A pressure tank must carry a permanent rating plate, but the tank is round and the plate is flat. This part joins them.

- Tank: vertical cylinder, 914.4 mm outside diameter, painted after welding. No holes may be made in it.
- Plate: 110 × 75 mm, 1 mm thick stainless steel, wider than high, tack welded round its edge to a flat face.
- The plate should face straight out from the tank.
- Paint must be able to reach the tank's wall behind the part.
- At most 60 mm out from the tank.
- Load: only the plate's own weight and knocks from passing people.
- 600 a year, as cheaply as possible.

Across 130 mm the tank's surface falls back 4.6 mm, so a flat sheet laid against it would touch along one line only. The part is therefore a shallow channel. Its face stands 25 mm off the tank, and two legs, above and below, reach back to the wall.

The leg edges are cut to the tank's radius, 25 mm deep in the middle and 29.6 mm at the ends, so that they lie against the wall for welding and need no holes. Both sides stay open for the spray gun.

The face is 130 × 105 mm. Between the bends 93 mm of it is flat, which leaves about 9 mm above and below the plate for tack welds.

Sheet of S235, 3 mm thick, is stiff enough for knocks and welds to the tank. One laser-cut blank with the curves already in it and two bends of 3 mm inside radius make the whole part.

CAD program (FreeCAD, mm):

```python
"""Bracket. Its face lies on z = 0, with z pointing out from the tank and y up; the legs are saddled to the tank."""

from math import sqrt

import FreeCAD as App
import Part
from FreeCAD import Vector

INCH = 25.4
TANK_R = 18 * INCH
BRACKET_WIDTH, BRACKET_HEIGHT, BRACKET_PROUD = 130, 105, 25
BRACKET_T, BRACKET_BEND_R = 3, 3
BRACKET_LEG = BRACKET_PROUD + TANK_R - sqrt(TANK_R**2 - (BRACKET_WIDTH / 2) ** 2)  # at the ends of its saddle


def channel(width, height, thickness, bend_r):
    """A bent U, its back on y = 0."""
    outer_r = bend_r + thickness
    x_out = width / 2
    x_in = x_out - thickness
    x_bend = x_out - outer_r
    left, right = Vector(-x_bend, outer_r, 0), Vector(x_bend, outer_r, 0)
    up = Vector(0, 0, 1)
    edges = [
        Part.makeLine(Vector(-x_out, height, 0), Vector(-x_out, outer_r, 0)),
        Part.makeCircle(outer_r, left, up, 180, 270),
        Part.makeLine(Vector(-x_bend, 0, 0), Vector(x_bend, 0, 0)),
        Part.makeCircle(outer_r, right, up, 270, 360),
        Part.makeLine(Vector(x_out, outer_r, 0), Vector(x_out, height, 0)),
        Part.makeLine(Vector(x_out, height, 0), Vector(x_in, height, 0)),
        Part.makeLine(Vector(x_in, height, 0), Vector(x_in, outer_r, 0)),
        Part.makeCircle(bend_r, right, up, 270, 360),
        Part.makeLine(Vector(x_bend, thickness, 0), Vector(-x_bend, thickness, 0)),
        Part.makeCircle(bend_r, left, up, 180, 270),
        Part.makeLine(Vector(-x_in, outer_r, 0), Vector(-x_in, height, 0)),
        Part.makeLine(Vector(-x_in, height, 0), Vector(-x_out, height, 0)),
    ]
    return Part.Face(Part.Wire(edges))


section = channel(BRACKET_HEIGHT, BRACKET_LEG, BRACKET_T, BRACKET_BEND_R)
# Stand the section across the x axis, legs towards the tank (-z)
section.Placement = App.Placement(
    Vector(-BRACKET_WIDTH / 2, 0, 0),
    App.Rotation(Vector(0, 1, 0), Vector(0, 0, -1), Vector(-1, 0, 0), "XYZ"),
)
bracket = section.extrude(Vector(BRACKET_WIDTH, 0, 0))
tank = Part.makeCylinder(
    TANK_R, BRACKET_HEIGHT, Vector(0, -BRACKET_HEIGHT / 2, -BRACKET_PROUD - TANK_R), Vector(0, 1, 0)
)
bracket = bracket.cut(tank).removeSplitter()

result = bracket
Part.show(result)
```
